- Purpose: a parking place on a manipulator's forearm for the two hose couplings that feed its tool.
- Each coupling parks on a G1/4 stud with 9 mm of thread and a 19 mm hexagon. The coupling's body is 24 mm in diameter.
- The studs point along the forearm. Their axes must be 66 mm out from its flat steel side, to leave room for a gloved hand, and 30 mm apart across it.
- The forearm's side is 84 mm high here.
- Allow for a hand pull of 300 N along one coupling.
- Mud, oil and water; 25 a year.

A flat plate welded edge-on to the forearm puts both threads square to the studs without a fold. It is laser-cut from 8 mm S355, then drilled and tapped.

The 8 mm gives a G1/4 thread about six turns, enough for a stud that only parks a coupling. A 300 N pull at 66 mm is 20 N m at the weld. On a root 60 mm long and 8 mm thick that is 31 MPa.

The root is centred on the forearm's side, with 12 mm free above and below. From there the sides run straight out and end in R15 round each hole. That leaves about 8 mm of steel outside the thread and a full seat for the hexagon, which is 22 mm across its corners.

The part in OpenSCAD (millimetres):

```openscad
// Coupler bracket.

$fn = 96;

SIDE_T = 8;
G14 = 13.16;
COUPLER_OUT = 66;
COUPLER_LEVELS = [-15, 15];
BRACKET_W = 60;
CORNER_R = 15;

eps = 0.01;

module outline() {
    hull() {
        translate([0, -BRACKET_W / 2])
            square([COUPLER_OUT, BRACKET_W]);
        for (y = COUPLER_LEVELS)
            translate([COUPLER_OUT, y])
                circle(r = CORNER_R);
    }
}

difference() {
    linear_extrude(SIDE_T)
        outline();
    for (y = COUPLER_LEVELS)
        translate([COUPLER_OUT, y, -eps])
            cylinder(d = G14, h = SIDE_T + 2 * eps);
}
```
